One push should release a drone's spring-loaded lid, and closing the lid should catch it again. The part slides along x; x is measured from the craft's axis, z from the ground under its feet, in mm.

- **Opening in the body's side:** 8.3 wide, R1.6 upper corners, z 71 to 78.25. The body's outer face is at x −38, the inner face of its guide wall at x −33.9.
- **Floor and roof:** roof z 79.5, with a slot 4.6 wide in it. The floor, z 71, is no full deck: it is the edge of the body's wall, x −38 to −36.6, and two rests, x −25.5 to −22.4, each from 2.1 to 3.1 off the centre line.
- **Lid's keeper:** a lip, top z 85.5, inner edge x −34.2. It pulls up with at most 0.6 N, when the craft lies upside down.
- **Inner stop:** a wall at x −22.4. Travel is 1.3.
- **Spring:** 3.2 outside diameter, on z 74.8, between x −24 and x −36.5; 3.2 N at rest, 4.3 N pressed. A post 4.5 wide holds its inner end.

It works dry, in dew and dust, at every battery change. Quantity: 70,000 a year.

Sliding dry against plastic thousands of times points to acetal, injection moulded. The mould draws along the slide, so button, spring pocket and rails need no side cores.

The button is 8 × 7 mm and stands 1.5 mm proud of the body, enough for the 1.3 mm stroke. Behind it a flange, 10.4 mm wide and 1.2 mm thick, is too wide for the opening and sets the rest position.

An off-centre thumb would tip so short a slider. Two rails therefore run back 9 mm between floor and roof, with 0.25 mm of play in all at the flange and 0.4 mm at their drafted ends. They pass either side of the spring's post, and their ends meet the wall after 1.3 mm.

The hook is 4 mm wide and rises through the roof's slot. It reaches 0.7 mm over the keeper, so the stroke clears it with 0.6 mm to spare. Its sloped nose lets the closing lid push it aside. A 3.5 mm pocket takes the spring.

The model, in CadQuery:

```python
"""Dome latch."""

import math
import cadquery as cq

SEAM_Z = 71
RIM_Z = 84
DECK_Z = 79.5  # underside of the upper deck
PACK_X = -3.5
PACK_L = 35
PACK_PLAY = 0.3
WELL_WALL = 1.1
LINER_T = 1.3
KEEPER_H = 0.2
BUTTON_W, BUTTON_H, BUTTON_X, LATCH_X, LATCH_T, LATCH_TRAVEL = 8, 7, -39.5, -33.9, 1.2, 1.3
LATCH_Z = SEAM_Z + 0.1
LATCH_ROOF, LATCH_RAIL_Y, LATCH_RAIL_T = DECK_Z - 0.15, 2.4, 1.3
SPRING_D = 3.2
SPRING_Z = 74.8
SPRING_FROM = -36.5
WELL_BACK = PACK_X - PACK_L / 2 - PACK_PLAY - WELL_WALL


def lean(height, angle):
    return abs(height) * math.tan(math.radians(angle))


def make_dome_latch():
    """A push button with a hook that holds the lid's keeper down."""
    back, catch, top = LATCH_X + LATCH_T, RIM_Z + KEEPER_H + LINER_T + 0.15, LATCH_Z + BUTTON_H
    height = LATCH_ROOF - LATCH_Z

    button = (
        cq.Workplane("ZY", origin=(LATCH_X, 0, LATCH_Z + BUTTON_H / 2))
        .placeSketch(cq.Sketch().rect(BUTTON_H, BUTTON_W).vertices().fillet(1.5))
        .extrude(LATCH_X - BUTTON_X, taper=0.5)
        .faces("<X")
        .edges()
        .fillet(0.6)
    )
    plate = cq.Workplane("XY", origin=(LATCH_X, 0, LATCH_Z)).box(
        LATCH_T, BUTTON_W + 2.4, height, centered=(False, True, False)
    )
    hook = (
        cq.Workplane("XZ")
        .polyline([
            (LATCH_X, top),
            (back, top),
            (back, catch + 2.6),
            (LATCH_X + 0.3, catch + 2.6),
            (LATCH_X - 1, catch + 0.4),
            (LATCH_X - 1, catch),
            (LATCH_X, catch),
        ])
        .close()
        .extrude(2, both=True)
    )
    rail_y = LATCH_RAIL_Y + LATCH_RAIL_T / 2
    rails = (
        cq.Workplane("YZ", origin=(back, 0, LATCH_Z + height / 2))
        .pushPoints([(-rail_y, 0), (rail_y, 0)])
        .rect(LATCH_RAIL_T, height)
        .extrude(WELL_BACK - LATCH_TRAVEL - back, taper=0.5)
    )
    spring_l = back + 1 - SPRING_FROM
    spring = (
        cq.Workplane("ZY", origin=(back + 1, 0, SPRING_Z))
        .circle((SPRING_D + 0.3) / 2 + lean(spring_l, 0.5))
        .extrude(spring_l, taper=0.5)
    )
    return button.union(plate).union(hook).union(rails).cut(spring)


result = make_dome_latch()
```
